Driven by a screw, this carriage pushes a syringe's plunger. Millimetres: x from the screw's axis, z from the deck, y from the carriage's middle.
- Guide rods at x±29, z31, in bushes 12.7 outside, 22.2 long.
- Screw: 7.94 diameter, z13. An 11 mm guide is pressed in from the drive side.
- Half nut: 12 mm round, sliding along x at z13, between x-18 and x18.5. A 2 mm key pin at x14.4 lies along y. An M14 x 1 gland, 7 long, closes the nut's bore at x-38.
- Plunger bracket: 1.5 mm ears on top, outside x±23.7, bend radius 2.25, M4 thumbscrews at x±30.5. Ears finish at z48.
- Limit stop: nose reaches x35.5, body x40.5, z1.5 to 9.5.
- Loads: 254 N at z46, 404 N at the nut.
- Length at most 26, for stroke. Two per pump, the second turned half round: 1000 a year.

The plunger pushes 33 mm above the screw, so the carriage tries to tip: 404 x 18 + 254 x 15 = 11,100 N mm about the rods. The bushes resist this over their full length, and the body is 22.2 mm long to hold all of it. A shorter body would raise their edge load and drag.

Bush seats, screw hole and nut bore must be true to each other, so the part is milled from 6061-T6 and then anodised.

The nut's 12 mm bore enters from one side and ends at 19.5 mm, 1 mm past the released nut. The gland's thread is 8.5 mm deep in its mouth, and 4.6 mm of metal remains under the bush.

A width of 76 mm overlaps the limit stop's nose by 2.5 mm and clears its body by as much.

The shoulders lie 1.5 mm below the top, so the bracket's ears finish flush. Their edges are chamfered at front and back for the bracket's bends. These chamfers are 2.3 mm: at 1.5 mm their corners would foul the 2.25 mm bends by 0.12 mm, and the bracket couldn't close fully against the carriage with its ears flat. The screw hole runs right through at 11 mm. The same part therefore works either way round.

The part in CadQuery (millimetres):

```python
"""Pusher."""

import cadquery as cq

ROD_X = 29
ROD_Z = 31
SCREW_Z = 13
SCREW_HOLE = 11
SHEET_T = 1.5
BEND_CHAMFER = 2.3
EAR_TAP = 5.7
PUSHER_W = 76
PUSHER_L = 22.2
PUSHER_Z = 2
PUSHER_H = 48
PUSHER_TOP_W = 46.4
SHOULDER_Z, EAR_SCREW_X, BUSH_D = PUSHER_H - SHEET_T, 30.5, 12.7
NUT_KEY_X = 14.4
DOWEL_SEAT = 1.984
NUT_D = 12
NUT_BORE_END = 19.5
GLAND_THREAD = 14
GLAND_TAP = 8.5
UP = (True, True, False)

base = cq.Workplane("XY", origin=(0, 0, PUSHER_Z))

pusher = (
    base.box(PUSHER_W, PUSHER_L, SHOULDER_Z - PUSHER_Z, centered=UP)
    .edges("|X and >Z")
    .chamfer(BEND_CHAMFER)  # room for the plunger bracket's bends
    .union(
        cq.Workplane("XY", origin=(0, 0, PUSHER_Z))
        .box(PUSHER_TOP_W, PUSHER_L, PUSHER_H - PUSHER_Z, centered=UP)
    )
)

pusher = (
    pusher.copyWorkplane(cq.Workplane("XZ"))
    .pushPoints([(-ROD_X, ROD_Z), (ROD_X, ROD_Z)])
    .circle(BUSH_D / 2)
    .cutThruAll()
    .copyWorkplane(cq.Workplane("XZ", origin=(0, 0, SCREW_Z)))
    .circle(SCREW_HOLE / 2)
    .cutThruAll()
    .copyWorkplane(cq.Workplane("YZ", origin=(NUT_BORE_END, 0, SCREW_Z)))
    .circle(NUT_D / 2)
    .cutBlind(-PUSHER_W)
    .copyWorkplane(cq.Workplane("YZ", origin=(-PUSHER_W / 2, 0, SCREW_Z)))
    .circle(GLAND_THREAD / 2)
    .cutBlind(GLAND_TAP)
    .copyWorkplane(cq.Workplane("XZ", origin=(NUT_KEY_X, 0, SCREW_Z)))
    .circle(DOWEL_SEAT / 2)
    .cutBlind(-PUSHER_L)
    .copyWorkplane(cq.Workplane("XY", origin=(0, 0, SHOULDER_Z)))
    .rarray(2 * EAR_SCREW_X, 1, 2, 1)
    .hole(4, EAR_TAP)
)

result = pusher
```
